The overhead guard of a reach truck stands on two corner posts at the drive end. This part joins their tops across the truck.

Datum: truck centreline x = 0, rearmost point of the body, at the drive end, y = 0, growing toward the forks, floor z = 0.

- The posts are 15.9 mm thick and rise to z = 2,200. Their facing edges run from x = ±499.3, y = 94.0 (inside) to x = ±504.1, y = 78.9 (outside).
- The next guard bar begins at y = 235.5. The opening between may be 150 mm at most.
- Stay between z = 2,050 and 2,200, to keep the driver's headroom.
- Carry a full 1,600 kg load that comes to rest on mid-span: 15.7 kN.
- Indoor use; hands may touch it.
- 120 a year.

The load case is a beam in bending, so the material should stand upright. I take 15.88 mm S355 plate, the posts' own thickness, and cut it by plasma 100 mm high and 998.5 mm long. At mid-span the moment is 15,700 × 998.5 / 4 = 3.9 kN m. On edge the section has 26,500 mm³ and sees 148 MPa. The same strip laid flat would have 4,200 mm³ and see over 900 MPa.

The ends are cut square. They meet the posts at their inside corners, and because the posts' edges are angled, a wedge about 5 mm wide stays open on the outside for the weld. The inner face lies at y = 94, which leaves 141 mm to the next bar. The top edge is at z = 2,188, below the post tops. The outline gets a 0.3 mm break on both faces, for hands and for paint.

CAD program (CadQuery, mm):

```python
"""Roof beam."""

import math
import cadquery as cq

T16 = 15.88
EDGE_BREAK = 0.3  # on the cut edges of plates that a hand meets
CROWN_R, CROWN_ANGLE = 1650, math.radians(17.79)
GUARD_TOP = 2200


def make_roof_beam():
    end_x = (CROWN_R - T16) * math.sin(CROWN_ANGLE)
    end_y = CROWN_R - (CROWN_R - T16) * math.cos(CROWN_ANGLE)
    return (
        cq.Workplane("XZ", origin=(0, end_y, GUARD_TOP - 62))
        .rect(2 * end_x, 100)
        .extrude(T16)
        .faces("|Y")
        .edges()
        .chamfer(EDGE_BREAK)
    )


result = make_roof_beam()
```
